We need the shaft that turns belt drive into three plunger strokes of 65.5 mm, 120° apart. Measure along the shaft from the middle rod.

The rods sit at 0 and ±88, with 65.00 mm bores 38 mm wide. Roller bearings of 60 mm bore cover ±139 to ±172.5; behind each, a loose ring 4 mm thick goes against your shoulder and can be relieved for a fillet. Oil seals for a 55 mm track lie at ±180 to ±188. A pulley of 45 mm bore with a 14 x 9 x 90 key, centred at 254, may go on either end; the ends stop at ±305. The shaft enters the case endways through a 150 mm bore.

Two rods at once push with 25 kN each. Torque reaches 970 N m, belt pull 4.5 kN, speed 680 rpm. Our lathe is too short for it. Yearly need: 300.

Bending reverses every turn, so fatigue at the pin corners governs. I forge the shaft with its throws in 42CrMo4, mill it round because the lathe can't take 610 mm, harden the pins with their fillets, and grind the seats.

The throw is half the stroke, 32.75 mm. Pins are ground to 64.92 mm, which gives the rods 0.08 mm of play. Each pin is 52 mm between cheeks with 6 mm fillets, leaving 40 mm straight for a 38 mm rod. The fillets end in flat cheeks of webs that widen to 108 mm, without a collar to raise stress, and the webs still pass the 150 mm bore.

Diameters fall outward, 60, 55, 45 mm, so the bearing slides freely up to its seat and the seal up to its track. Both ends have a keyway 5.5 mm deep. The 39.5 mm left beside it sees about 80 MPa at 970 N m.

CAD program (CadQuery, mm):

```python
"""Crankshaft."""

import math
import cadquery as cq

PITCH = 88
CYLINDERS = (-PITCH, 0, PITCH)
BEARING_D = 60
TRACK_D = 55
THROW, CRANK_ANGLES, CRANKPIN_D, CRANKPIN_W, CRANK_FILLET = 32.75, (60, 180, 300), 65, 52, 6
COLLAR_D, WEB_D, WEB_BACK, WEB_END, FORGE_STOCK, FORGE_DRAFT = 82, 108, 4, 127, 2.5, 15  # a web's rim lies WEB_BACK behind its ground cheek
SHOULDER_D, JOURNAL_END, TRACK_END, SHAFT_D, SHAFT_END = 78, 170, 203, 45, 305  # both ends alike, as the pulley may go on either
JOURNAL_D = BEARING_D + 0.02
SHOULDER_Y = 135
TRACK_LEAD = 14
KEY_L, KEY_W, KEY_H, KEYWAY_DEPTH, KEY_Y = 90, 14, 9, 5.5, 254  # DIN 6885 key for the pulley
KEYWAY_W = KEY_W - 0.04  # P9
RUNNING = 0.08
CRANKPINS = [(THROW * math.cos(math.radians(a)), THROW * math.sin(math.radians(a)), y) for a, y in zip(CRANK_ANGLES, CYLINDERS)]


def turned(*profile):
    """A body of revolution about z, from (diameter, z) corners."""
    return cq.Workplane("XZ").polyline([(d / 2, z) for d, z in profile]).close().revolve(360, (0, 0, 0), (0, 1, 0))


def make_ring(inside, outside, thick):
    return cq.Workplane("XY").circle(outside / 2).circle(inside / 2).extrude(thick)


def keep_between(body, x=(-999, 999), y=(-999, 999), z=(-999, 999)):
    """Machines the forging back to these faces."""
    block = cq.Workplane("XY").box(x[1] - x[0], y[1] - y[0], z[1] - z[0])
    return body.intersect(block.translate((sum(x) / 2, sum(y) / 2, sum(z) / 2)))


def crank_sections():
    """The forging as circles (x, y, z, diameter) along the shaft: ends, pins, and webs that run out from each pin's fillet without a step"""
    pin, cheek = CRANKPIN_D + 2 * FORGE_STOCK, CRANKPIN_W / 2
    journal, track, seat = (d + 2 * FORGE_STOCK for d in (JOURNAL_D, TRACK_D, SHAFT_D))
    end = [(SHOULDER_Y - 2, SHOULDER_D), (SHOULDER_Y + FORGE_STOCK, SHOULDER_D), (SHOULDER_Y + 12, journal), (JOURNAL_END, journal),
           (TRACK_END - TRACK_LEAD, track), (TRACK_END + 5, seat), (SHAFT_END + 2 * FORGE_STOCK, seat)]
    throw = [(cheek - 10, pin), (cheek - FORGE_STOCK, COLLAR_D)]
    rounds = [(x, y, z + s * at, d) for s in (-1, 1) for (x, y, z), steps in (((0, 0, 0), end), *[(p, throw) for p in CRANKPINS]) for at, d in steps]
    webs = [(x / 2, y / 2, z + s * (cheek + WEB_BACK), WEB_D) for x, y, z in CRANKPINS for s in (-1, 1)]
    webs += [(x / 2, y / 2, math.copysign(WEB_END, z), WEB_D) for x, y, z in CRANKPINS if z]
    return sorted(rounds + webs, key=lambda r: r[2])


def crank_forging():
    draft = math.radians(FORGE_DRAFT)
    forging = cq.Workplane("XY")
    for x, y, z, d in crank_sections():
        # drafted flanks meet at the parting
        ridge, fx, fy = d / 2 / math.cos(draft), d / 2 * math.cos(draft), d / 2 * math.sin(draft)
        forging = (
            forging.copyWorkplane(cq.Workplane("XY", origin=(x, y, z)))
            .moveTo(-fx, fy)
            .lineTo(-ridge, 0)
            .lineTo(-fx, -fy)
            .threePointArc((0, -d / 2), (fx, -fy))
            .lineTo(ridge, 0)
            .lineTo(fx, fy)
            .threePointArc((0, d / 2), (-fx, fy))
            .close()
        )
    return forging.loft(ruled=True)


SHAFT_STEPS = [(JOURNAL_D, JOURNAL_END), (TRACK_D, JOURNAL_END + 7), (TRACK_D, TRACK_END - TRACK_LEAD), (SHAFT_D, TRACK_END),
               (SHAFT_D, SHAFT_END - 1.5), (SHAFT_D - 3, SHAFT_END)]

shaft = turned((0, SHOULDER_Y), (JOURNAL_D, SHOULDER_Y), *SHAFT_STEPS, (0, SHAFT_END))
crank = keep_between(crank_forging(), z=(-SHOULDER_Y, SHOULDER_Y)).union(shaft).union(shaft.mirror("XY"))
crank = (
    crank.edges("%CIRCLE")
    .filter(lambda e: abs(abs(e.Center().z) - SHOULDER_Y) < 0.01 and abs(e.radius() - JOURNAL_D / 2) < 0.01)
    .fillet(CRANK_FILLET)
)

throw = (
    make_ring(CRANKPIN_D - RUNNING, 2 * WEB_D, CRANKPIN_W)
    .edges(cq.selectors.RadiusNthSelector(0))
    .fillet(CRANK_FILLET)
)
for x, y, z in CRANKPINS:
    crank = crank.cut(throw.translate((x, y, z - CRANKPIN_W / 2)))

keyways = (
    cq.Workplane("YZ", origin=(SHAFT_D / 2 - KEYWAY_DEPTH, 0, 0))
    .pushPoints([(0, s * KEY_Y) for s in (-1, 1)])
    .slot2D(KEY_L, KEYWAY_W, 90)
    .extrude(KEY_H)
)
crank = crank.cut(keyways).faces("|X").edges().fillet(0.5)

result = crank
```
